- Holds a coated glass, 22 x 16 x 1 mm, at 45 degrees where two light paths cross. Each reader has five: four on a turntable, changed by hand without tools, and one fixed in a block. That makes 1000 a year.
- Datum: the flat seat, under the crossing, which lies 11 mm up.
- On the turntable, light arrives level from the right through an 11 mm port and must go down through a 10 mm port in the seat. Returning light goes up through the glass.
- In the block, light from above must leave to the left.
- On the turntable, walls stand 10.1 mm to the left, 10.1 mm in front and 23.1 mm behind; in the block, 10.1 mm to the left and 12.1 mm to the right.
- Height free above the seat: 30 mm, but on the turntable only 23.5 mm near the crossing, which passes under a sensor as the table turns.
- Each seat has an M3 thread 17 mm behind the crossing.
- Stray light must be kept low.

Both tasks need the same slope, rising to the right through the crossing. Light from the right strikes the glass from below and turns down; light from above strikes its upper side and turns left. So one wedge serves all five places, but the block needs a deeper seat. The fixed mirror is coated on its upper side, 1 mm off the slope, so on a seat 11 mm under the crossing its light would leave 1.4 mm (1 x √2) too high. The block's designer is therefore asked to mill that seat 1.4 mm deeper, 12.4 mm under the crossing; the wedge stays the same. The seat's floor is then 4.1 mm thick, and the M3 x 8 screw alone would reach 4 mm into it, so that a slightly long one would strike the plate below before it clamps. A 0.5 mm washer must therefore be added under the head, which keeps it to 3.5 mm.

A 10 mm port from below and an 11 mm port from the right meet at the slope. There the larger one opens an oval 11 x 15.6 mm. The glass covers it with 2.5 mm to spare at the sides and 3.2 mm at the ends, enough for a line of cement.

The base, 22 x 33 mm, has 0.1 mm of play at each wall named above. The turntable's seat is open to the right, where only the screw in its 3.4 mm hole limits the module, to 0.2 mm. Pushed against the left wall while the screw is tightened, a changed module comes back to its place. Behind the wedge it runs out into a 4 mm foot, where one M3 screw 17 mm from the beam holds it down, clear of the light.

The slope is milled as part of the outline in 6061, and the ports are drilled in a jig. Black anodising keeps stray light down.

CAD program (build123d, mm):

```python
"""Mirror body. A wedge for glass at 45 degrees: a fold mirror turns light from above toward -x, a dichroic turns that light downward."""

from build123d import *

MIRROR_H = 11  # from seat to crossing; the fixed mirror's seat must lie 1.4 deeper, as its upper side reflects
MODULE_BOLT = 17
DOWN_PORT, SIDE_PORT = 10, 11  # the light's way through a mirror module, to the well and from the lamp
CLEAR = {3: 3.4, 4: 4.5, 5: 5.5, 6: 6.6, 8: 8.4}
WAYS = {"+z": (0, 0, 0), "-z": (180, 0, 0), "+x": (0, 90, 0), "-x": (0, -90, 0), "+y": (-90, 0, 0), "-y": (90, 0, 0)}


def at(x, y, z, way="+z", turn=0):
    """A place whose z axis points that way."""
    return Location((x, y, z), WAYS[way]) * Rot(0, 0, turn)


def slab(x0, x1, y0, y1, z0, z1, r=0):
    """A block between limits, its upright edges rounded by r."""
    with BuildPart() as block:
        with BuildSketch(Plane.XY.offset(z0)), Locations(((x0 + x1) / 2, (y0 + y1) / 2)):
            RectangleRounded(abs(x1 - x0), y1 - y0, r) if r else Rectangle(abs(x1 - x0), y1 - y0)
        extrude(amount=z1 - z0)
    return block.part


def rods(places, d, length):
    """Cylinders that run in from each place, against its z axis."""
    return [place * Solid.make_cylinder(d / 2, length, Plane.XY.offset(-length)) for place in places]


def cut(*tools):
    for tool in tools:
        add(tool, mode=Mode.SUBTRACT)


with BuildPart() as body:
    with BuildSketch(Plane.XZ.offset(10)):
        Polygon((-10, 0), (12, 0), (12, MIRROR_H + 10), (10, MIRROR_H + 10), (-10, MIRROR_H - 10), align=None)
    extrude(amount=-33)
    cut(slab(-12, 13, 10, 24, 4, 30), rods([at(0, 0, 0, "-z")], DOWN_PORT, 22), rods([at(12, 0, MIRROR_H, "+x")], SIDE_PORT, 22), rods([at(0, MODULE_BOLT, 4)], CLEAR[3], 4))

result = body.part
```
